The flight computer of a spraying drone needs a watertight housing that also cools it: a 116 × 94 mm board gives off up to 10 W, mostly from converters about 10 mm tall on its back. From the centre of the joint with a flat gasketed lid, which has M4 screws at ±73 by ±48 mm, the board lies 36 mm deep with M3 screws at ±53 by ±42 mm; each end takes four M12 × 1 sockets 21 mm apart at 11 mm depth and six M8 × 1 sockets 14 mm apart at 30 mm, and the lower side takes nine M8 × 1 or 6.35 mm fittings 15 mm apart at 11 mm. It is hosed daily, flies in air up to 45 °C and is made 3,000 times a year.

Heat and 29 threaded fittings both ask for metal, so the case is one aluminium die casting, milled and tapped afterwards.

It is a box 160 × 110 mm and 52 mm deep, open at the lid. Walls are about 3.5 mm, and lean 1.2° outside for the die. Across the 16 mm flange of an M12 socket that alone would open a gap of 0.34 mm on one side, about as much as a small O-ring is squeezed, and the case could leak there. So every fitting has a seat milled square to its thread, 1 mm wider than its flange and 0.4 mm deep at the edge nearest the joint. That leaves the 1 mm pitch sockets about 3.3 turns of thread.

The board screws to four posts with its back toward the 3 mm floor. That leaves 11.4 mm, so the converters reach the floor through a thin soft pad. Outside, thirteen fins, 7 mm high and 8 mm apart, pass the heat to the air.

The lid's screws go into solid corners, which keeps their threads out of the dry room. Each corner is cored from the outside to within 16 mm of the joint, so that it does not become a thick, porous lump.

CAD program (CadQuery, mm):

```python
"""Computer case."""

import math
import cadquery as cq

BOARD_T = 1.6
COMPUTER_L = 80
COMPUTER_W = 55
COMPUTER_H = 52
COMPUTER_SCREWS, COMPUTER_BOARD_SCREWS, COMPUTER_BOARD_Z = [(x, y) for x in (-73, 73) for y in (-48, 48)], [(x, y) for x in (-53, 53) for y in (-42, 42)], 36
POWER_PORTS = dict(zip(("supply", "pump", "inner nozzle", "outer nozzle"), (-31.5, -10.5, 10.5, 31.5)))
SIGNAL_PORTS = dict(zip(("lamp", "front cell", "rear cell", "rear motor", "front motor", "radar"), range(-35, 36, 14)))
BOTTOM_PORTS = dict(zip(("left RTK", "left radio", "lidar", "camera", "flow meter", "relay", "vent", "right radio", "right RTK"), range(-60, 61, 15)))
POWER_ROW, SIGNAL_ROW = 11, 30
Z = (0, 0, 1)
PITCH = {3: 0.5, 4: 0.7}


def tan(a):
    return math.tan(math.radians(a))


def case_outline(by):
    """The case's outline, smaller all round."""
    return cq.Sketch().rect(2 * (COMPUTER_L - by), 2 * (COMPUTER_W - by)).vertices().fillet(8 - by)


def post_outline(by):
    """A corner post's outline about its centre, smaller all round."""
    side = 78.5 - 67.4 - 2 * by
    return (
        cq.Sketch()
        .rect(side, side)
        .vertices("<(1,1,0)")
        .fillet(5 - by)
        .reset()
        .vertices(">(1,1,0)")
        .fillet(6.5 - by)
    )


def pad(outline, z0, z1, draft, by=0):
    """An outline raised from z0 to z1; it narrows on the way by the draft."""
    start = outline(by).moved(cq.Location(cq.Vector(0, 0, z0)))
    end = outline(by + abs(z1 - z0) * tan(draft)).moved(cq.Location(cq.Vector(0, 0, z1)))
    return cq.Workplane("XY").placeSketch(start, end).loft(ruled=True)


def pegs(spots, d, z0, z1, draft):
    """Round bosses or cored holes, d across at z0, narrowing toward z1 by the draft."""
    h = abs(z1 - z0)
    way = cq.Vector(0, 0, math.copysign(1, z1 - z0))
    return cq.Workplane("XY").newObject(
        [cq.Solid.makeCone(d / 2, d / 2 - h * tan(draft), h, cq.Vector(x, y, z0), way) for x, y in spots]
    )


def tapped(at, along, d, thread, pitch=None):
    """A hole with the drill's point; threads are plain, at the major diameter."""
    pitch = pitch or PITCH[d]
    depth = thread + 2 * pitch
    core = (d - pitch) / 2
    hole = (
        cq.Workplane("XZ")
        .polyline([(0, 0), (d / 2, 0), (d / 2, thread), (core, thread), (core, depth), (0, depth + core / tan(59))])
        .close()
        .revolve(360, (0, 0, 0), (0, 1, 0))
    )
    return hole.val().moved(cq.Location(cq.Plane(origin=at, normal=along)))


COMPUTER_DRAFT = 1.2
PORT_SEAT, PORT_SEAT_ROOM = 0.4, 1  # depth of a fitting's milled seat at the edge nearest the joint, and how much wider than the flange it is
# d, pitch, flange
FITTINGS = {"Signal socket": (12, 1, 16), "Sensor socket": (8, 1, 11), "Antenna socket": (6.35, 0.706, 9), "Case vent": (8, 1, 11)}


def port(name, side=0):
    """A socket in the computer's case: its piece, where its flange sits, in a seat milled into the drafted wall, and the way that it faces."""
    piece = "Signal socket" if name in POWER_PORTS else "Antenna socket" if name.endswith(("RTK", "radio", "relay")) else "Case vent" if name == "vent" else "Sensor socket"
    row = SIGNAL_ROW if name in SIGNAL_PORTS else POWER_ROW
    inward = (row - FITTINGS[piece][2] / 2) * tan(COMPUTER_DRAFT) + PORT_SEAT
    if side:
        return piece, cq.Vector(side * (COMPUTER_L - inward), {**POWER_PORTS, **SIGNAL_PORTS}[name], row), cq.Vector(side, 0, 0)
    return piece, cq.Vector(BOTTOM_PORTS[name], inward - COMPUTER_W, row), cq.Vector(0, -1, 0)


PORTS = [port(name, side) for side in (1, -1) for name in (*POWER_PORTS, *SIGNAL_PORTS)] + [port(name) for name in BOTTOM_PORTS]


def computer_case_casting():
    """z runs forward from its joint face."""
    ribs = (
        cq.Workplane("XY", origin=(0, 0, COMPUTER_H - 1))
        .rarray(8, 1, 13, 1)
        .rect(2.8, 92)
        .extrude(8, taper=2)
    )
    posts = (
        pad(post_outline, COMPUTER_H - 2, 0, 1.5)
        .translate(((67.4 + 78.5) / 2, (42.4 + 53.5) / 2, 0))
        .mirror("YZ", union=True)
        .mirror("XZ", union=True)
    )
    return (
        pad(case_outline, 0, COMPUTER_H, COMPUTER_DRAFT)
        .union(ribs)
        .cut(pad(case_outline, 0, COMPUTER_H - 3, 1.5, by=3.5))
        .union(posts)
        .cut(pegs(COMPUTER_SCREWS, 7.4, COMPUTER_H, 16, 1.5))
        .cut(pegs(COMPUTER_SCREWS, 3, 0, 10, 1.5))
        .union(pegs(COMPUTER_BOARD_SCREWS, 8, COMPUTER_H - 2, COMPUTER_BOARD_Z + BOARD_T, 3))
    )


blank = computer_case_casting()

# seats square to the threads, so that the seals are squeezed evenly
seats = [cq.Solid.makeCylinder((FITTINGS[piece][2] + PORT_SEAT_ROOM) / 2, 1, at, out) for piece, at, out in PORTS]

holes = [tapped((x, y, 0), Z, 4, 11) for x, y in COMPUTER_SCREWS]
holes += [tapped((x, y, COMPUTER_BOARD_Z + BOARD_T), Z, 3, 7) for x, y in COMPUTER_BOARD_SCREWS]
for piece, at, out in PORTS:
    d, pitch, flange = FITTINGS[piece]
    holes.append(tapped(at, out * -1, d, 6, pitch))

result = blank.cut(cq.Workplane("XY").newObject(seats)).cut(cq.Workplane("XY").newObject(holes))
```
